- The minus bus of a 52 V drone: it joins battery connections and eight motor circuits.
- Datum: midway between the two insulators under the plate, nose toward +y.
- Stands on insulators with M5 threads at (0, ±35). A third insulator, on top at (0, −59), carries the plus bar 16 mm above.
- Power sockets on both edges: M5 terminals at (±36; ±26, ±44) for the motors and (±36, ±5) for the side batteries. The sockets' bodies begin at x = ±42.
- A copper post, 14.3 mm thick with an M6 thread, stands at (18, −77) for the centre battery.
- An M4 ring terminal is screwed on at (33, −62).
- Keep 10 mm away from the plus post's axis at (−18, −77).
- 500 A from each battery connection; damp air.
- 20,000 a year.

With 500 A at each entry I want copper with a wide path and few joints, so the whole bus is one flat plate, blanked from 3.04 mm strip. It is 84 mm wide, flush with the sockets' bodies.

The narrowest path leads from the post. A tongue about 50 mm wide runs back to it, and with the holes taken off some 130 mm² remain, or 3.8 A/mm². The outline is cut away beside it, and passes the plus post's axis at 12 mm or more.

The socket holes leave only 3.2 mm to the edge, so they are drilled after blanking, since punching them would bulge it. The ring terminal gets a thread in the plate. Tin keeps the contact faces from corroding. Epoxy powder covers the rest, since the plus bar is just 16 mm above.

The part in CadQuery (millimetres):

```python
"""Bus plate."""

import cadquery as cq

BUS_Y = 216
BUS_SIZE = (84, 112)
BUS_T = 3.04
BUS_SCREW_Y = 35
PLUS_POST_Y = -59
HUB_RETURN = (33, -62)
ARM_PLUG_Y = (-44, -26, 26, 44)
TONGUE_L = 12
MAIN_SCREW_Y = 5
PACK_Y = 47
SOCKET_OFFSET = 92
POLE_X = 18
CLEAR = {3: 3.4, 4: 4.5, 5: 5.5, 6: 6.6, 8: 9}
SIDES = (1, -1)

SOCKET_Y = PACK_Y + SOCKET_OFFSET
POST_Y, TONGUE_X = SOCKET_Y - BUS_Y, (BUS_SIZE[0] - TONGUE_L) / 2
TONGUE_SCREWS = [(s * TONGUE_X, y) for s in SIDES for y in (*ARM_PLUG_Y, -MAIN_SCREW_Y, MAIN_SCREW_Y)]
BUS_OUTLINE = [
    (BUS_SIZE[0] / 2, BUS_SIZE[1] / 2),
    (-BUS_SIZE[0] / 2, BUS_SIZE[1] / 2),
    (-BUS_SIZE[0] / 2, -BUS_SIZE[1] / 2),
    (-12, -BUS_SIZE[1] / 2),
    (-9, PLUS_POST_Y - 9),
    (8, POST_Y - 10),
    (BUS_SIZE[0] / 2, POST_Y - 10),
]
BUS_SCREWS = [(0, y) for y in (BUS_SCREW_Y, -BUS_SCREW_Y, PLUS_POST_Y)]

plate = (
    cq.Workplane("XY")
    .polyline(BUS_OUTLINE)
    .close()
    .extrude(BUS_T)
    .edges("|Z and (not (>X and <Y))")
    .fillet(4)
    .edges("|Z and >X and <Y")
    .fillet(12)
)

plate = (
    plate.faces(">Z")
    .workplane(origin=(0, 0, 0))
    .pushPoints(BUS_SCREWS + TONGUE_SCREWS)
    .hole(CLEAR[5])
    .pushPoints([(POLE_X, POST_Y)])
    .hole(CLEAR[6])
    .pushPoints([HUB_RETURN])
    .hole(4)  # M4 thread
)

result = plate
```
